Three motors stand in a row on the rear of a robot's forearm. This part carries the middle one and closes the opening behind it. The motor drives a shaft through a rigid coupling, so it must come back to the same place after service.

From the motor's axis:
- Forearm: flat aluminium face, 168 mm across the row. The opening is 104 mm wide, so fasteners must land beyond 52 mm on each side.
- The neighbouring motors' slides come within 76 mm along the row and stand up to 20 mm above the forearm's face. The opening runs on under them; foam strips fill the gaps between them and this part.
- On this part stands a flat spacer, 188 mm across, with a 110 mm spigot 4 mm long. Four M10 screws on a 165 mm circle pass through it and reach 18 mm further.
- Motor: 12 kg, centre of mass 170 mm out; 30 N m peak.

Quantity: 100 a year.

A thick flat piece with accurate holes is all this needs. A 150 mm length of 160 x 30 mm 6061 bar already has the outline. It fits between the slides and covers the opening with 28 mm on each side. The mill faces both sides down to 25 mm, parallel within 0.03 mm, then bores and drills it. Left as extruded, they could be a few tenths out of flat and tilt the motor against its rigid coupling.

At 25 mm thick it keeps the overhanging spacer 5 mm clear of the slides. The 110 mm bore centres the spacer and lets the coupling through. Four M10 threads run through the 25 mm, so the motor's screws hold over 18 mm, 1.8 diameters, in aluminium.

Four M10 screws fix the plate at 66 mm either side of the axis, on the forearm's solid rims. The spacer covers them, so their heads are sunk 11 mm. Two reamed 8 mm pin holes, 134 mm apart, bring the motor back in line with the shaft each time. The weight's moment, about 20 N m, is small for these screws.

The part in FreeCAD (millimetres):

```python
"""Motor plate."""

import math
import FreeCAD as App
import Part
from FreeCAD import Vector

CLEAR = {3: 3.4, 4: 4.5, 5: 5.5, 6: 6.6, 8: 9, 10: 11, 12: 13.5, 16: 17.5, 20: 22, 24: 25}  # ISO 273
SINK = {5: 10, 6: 11, 8: 14, 10: 18, 12: 20, 16: 26, 20: 33}  # counterbores for ISO 4762 heads
LEAD_IN = 0.8


def polar(radius, angle, x=0, y=0):
    return (x + radius * math.cos(math.radians(angle)), y + radius * math.sin(math.radians(angle)))


def ring(count, radius, start=None):
    return [polar(radius, (180 / count if start is None else start) + 360 * k / count) for k in range(count)]


def corners(x, y):
    return [(x, y), (-x, y), (-x, -y), (x, -y)]


def pair(x, y=0):
    return [(x, y), (-x, -y)]


SMALL = {"pilot": 55, "screw": 10, "holes": ring(4, 82.5)}
MOTOR_PLATE = (150, 160, 25)
PLATE_HOLES = corners(28, 66)
PLATE_PIN_HOLES = pair(0, 67)


def turned(profile):
    """Revolves a profile (r, z) about the Z axis."""
    points = [Vector(r, 0, z) for r, z in profile]
    face = Part.Face(Part.makePolygon(points + points[:1]))
    return face.revolve(Vector(0, 0, 0), Vector(0, 0, 1), 360)


def bore(radius, start, end, points):
    return [Part.makeCylinder(radius, end - start, Vector(x, y, start)) for x, y in points]


width, depth, thick = MOTOR_PLATE
piece = Part.makeBox(width, depth, thick, Vector(-width / 2, -depth / 2, 0))

# motor pilot
r = SMALL["pilot"]
piece = piece.cut(turned([
    (0, -0.5),
    (r, -0.5),
    (r, thick - LEAD_IN),
    (r + LEAD_IN + 0.2, thick + 0.2),
    (0, thick + 0.2),
]))

# motor screws, plate screws and pins
cuts = [
    *bore(SMALL["screw"] / 2, -0.5, thick + 0.5, SMALL["holes"]),
    *bore(CLEAR[10] / 2, -0.5, thick + 0.5, PLATE_HOLES),
    *bore(SINK[10] / 2, thick - 11, thick + 0.5, PLATE_HOLES),
    *bore(8 / 2, -0.5, thick + 0.5, PLATE_PIN_HOLES),
]
for cut in cuts:
    piece = piece.cut(cut)

result = piece.removeSplitter()
Part.show(result)
```
